- Drives water-based coolant with fine chips: 20 L/min at 2 m, and at least 5 m of head with the valve shut.
- Turns clockwise seen from above, 3,400 rpm.
- Heights from the face where a 14 mm shim rests on its hub. Shaft: 7.96 mm with a flat 3.2 mm off the axis. Washer (12 mm) and nut clamp the hub 8 mm below.
- Chamber: ceiling 0.8 mm above that face, floor 13 mm below, wall at 33.2 mm radius or more.
- Openings: a 22 mm hole round the 11.8 mm shaft above, and a 30 mm hole below.
- Pressure must not escape through the upper hole.
- Torque: 0.27 N·m running, up to 2.2 N·m if chips jam it at starting. Thrust: 40 N downward.
- 6,000 a year.

Head sets the diameter. At 64 mm the rim moves at 11.4 m/s, and half of u²/g gives 6.6 m.

The upper hole would leak under a plain disc, so I put six vanes on both faces and both holes become inlets. The lower vanes are 6 mm deep and the upper ones 3.5 mm, as the lower inlet is larger. All are swept back against the rotation.

The vanes are open, with no shroud to trap chips, and they draw straight along the axis. That suits brass in a metal die, which the volume repays. Vanes and disc are both 3 mm thick, so they freeze evenly. The vanes have 2° of draft.

The vanes' lower edges end 12.5 mm down, 0.5 mm off the floor. The 8 mm bore is broached with a flat at 3.25 mm, which drives without a key.

The part in CadQuery (millimetres):

```python
"""Impeller."""

from math import cos, radians, sin, sqrt, tan
import cadquery as cq

PIN_DRAFT = 3
IMPELLER_D = 64
DISC_T = 3
HUB_D = 16
HUB_H = 8
VANES, VANE_T, UPPER_VANE_H, LOWER_VANE_H, VANE_DRAFT = 6, 3, 3.5, 6, 2
VANE_LINE = ((14, 0), (23, 38), (33, 63))  # radius and angle: swept back
HUB_BORE, FLAT = 8, 3.25
IMPELLER_H = UPPER_VANE_H + DISC_T + LOWER_VANE_H


def polar(r, angle):
    return r * cos(radians(angle)), r * sin(radians(angle))


def lean(length, angle):
    return length * tan(radians(angle))


def impeller_casting():
    """Disc, hub and both sets of vanes."""
    r, top, bottom = IMPELLER_D / 2, -UPPER_VANE_H, -UPPER_VANE_H - DISC_T
    impeller = (
        cq.Workplane("XZ")
        .polyline([
            (0, 0), (0, -HUB_H), (HUB_D / 2, -HUB_H), (HUB_D / 2 + lean(HUB_H + bottom, PIN_DRAFT), bottom),
            (r + 6, bottom), (r + 6, top), (HUB_D / 2 - lean(top, PIN_DRAFT), top), (HUB_D / 2, 0),
        ])
        .close()
        .revolve(360, (0, 0), (0, 1))
    )
    for root, rounding in ((top, 2), (bottom, 1.2)):
        impeller = (
            impeller.edges("%CIRCLE")
            .filter(lambda e: abs(e.Center().z - root) < 0.01 and e.radius() < HUB_D)
            .fillet(rounding)
        )

    start, middle, end = [polar(*p) for p in VANE_LINE]
    for root, height in ((top, UPPER_VANE_H), (bottom, -LOWER_VANE_H)):
        vane = (
            cq.Workplane("XY", origin=(0, 0, root))
            .moveTo(*start)
            .threePointArc(middle, end)
            .wire()
            .offset2D(VANE_T / 2)
            .extrude(height, taper=VANE_DRAFT)
        )
        for i in range(VANES):
            impeller = impeller.union(vane.rotate((0, 0, 0), (0, 0, 1), i * 360 / VANES))
        # the feet of the vanes; the circles of hub and disc are centred on the axis
        impeller = (
            impeller.edges()
            .filter(lambda e: abs(e.Center().z - root) < 0.01 and e.Center().x ** 2 + e.Center().y ** 2 > 1)
            .fillet(1.5)
        )
    return impeller.intersect(cq.Workplane("XY").circle(r).extrude(-IMPELLER_H))


half_flat = sqrt((HUB_BORE / 2) ** 2 - FLAT ** 2)
bore = (
    cq.Workplane("XY")
    .moveTo(FLAT, -half_flat)
    .lineTo(FLAT, half_flat)
    .threePointArc((-HUB_BORE / 2, 0), (FLAT, -half_flat))
    .close()
    .extrude(-HUB_H)
)

result = impeller_casting().cut(bore)
```
